The tilting frame of a portable solar tracker swings on one cross shaft. Design that shaft, for 2,000 trackers a year.

All positions are from its middle. Two bushes with 25.2 mm bores sit at 128 mm to each side and turn in clamps on the stand. The frame's two uprights sit at 381 mm, with 25.3 mm holes. The castings round them end in closed sockets at 412.8 mm. At all four places a 4 mm dowel, square to the frame's plane, crosses the shaft. It must sit tight in the shaft.

The worst load comes with the frame lying flat. The tilt strut then pushes with up to 4,200 N, 7.5 degrees off the frame's plane. The shaft holds the frame back with 4,200 x cos 7.5° / 2 = 2,080 N at each upright, in the frame's plane. The frame tilts through 85 degrees and is lifted out for transport, so weight counts. It stands in rain.

Bending decides this part. Each upright pulls 253 mm outside its bush: 2,080 N x 0.253 m = 526 N m. A 25 x 4 mm tube has a section modulus of 1.21 cm³, so it sees about 436 MPa.

S355 would yield at that. I use 42CrMo4 tube that is bought quenched and tempered, with a yield of about 750 MPa. It needs no heat treatment afterwards that could bend it, only sawing, drilling, a coat against rain and reaming. Powder coating is too thick here: at 0.06 to 0.1 mm a side it adds 0.12 to 0.2 mm to the diameter, and the bushes, which slide on from the ends, have only 0.2 mm of play. The tube gets a cathodic dip coat of about 0.02 mm instead, which adds 0.04 mm.

A tube weighs about half as much as a solid bar of 25 mm and loses only a fifth of its strength in bending.

The length is 823 mm. Each end passes right through its upright and stops 1.3 mm short of the closed socket.

The four dowel holes are reamed to 3.98 mm after coating, so that 4 mm dowels press in. They run square to the frame's plane and thus lie where this bending stress is lowest.

CAD program (build123d, mm):

```python
"""Pivot tube."""

from build123d import *

DOWEL_UNDER = 0.02
POST_X = 128
PIVOT_DOWEL_D = 4
UPRIGHT_X = 381
PIVOT_D, PIVOT_WALL, PIVOT_LENGTH = 25, 4, 823
PIVOT_DOWELS = [(s * x, 0) for x in (POST_X, UPRIGHT_X) for s in (1, -1)]  # through the bushes and the uprights
SIDE = Plane.YZ
CUT = Mode.SUBTRACT
CENTRE = [(0, 0)]


def discs(d, at=CENTRE):
    with BuildSketch() as s:
        with Locations(*at):
            Circle(d / 2)
    return s.sketch


def combined(*sketches, less=()):
    with BuildSketch() as s:
        for one in sketches:
            add(one)
        for one in less:
            add(one, mode=CUT)
    return s.sketch


def pull(sketch, start, end, taper=0, mode=Mode.ADD, on=Plane.XY, nose=0):
    """Extrudes a sketch from start to end along the plane's normal; the taper is its draft toward the end, the nose a radius round that end."""
    solids = []
    for face in sketch.faces():
        with BuildPart() as feature:
            extrude(face, end - start, dir=(0, 0, 1))
            if taper:
                draft([wall for wall in feature.faces() if abs(wall.normal_at().Z) < 0.5], Plane.XY, taper if end > start else -taper)
            if nose:
                fillet(feature.faces().sort_by(Axis.Z)[-1 if end > start else 0].edges(), nose)
        solids.append(on.offset(start).location * feature.part)
    add(solids, mode=mode)


def holes(d, at, start, end, on=Plane.XY):
    pull(discs(d, at), start, end, mode=CUT, on=on)


with BuildPart() as p:
    pull(combined(discs(PIVOT_D), less=[discs(PIVOT_D - 2 * PIVOT_WALL)]), -PIVOT_LENGTH / 2, PIVOT_LENGTH / 2, on=SIDE)
    holes(PIVOT_DOWEL_D - DOWEL_UNDER, PIVOT_DOWELS, -PIVOT_D, PIVOT_D)

result = p.part
```
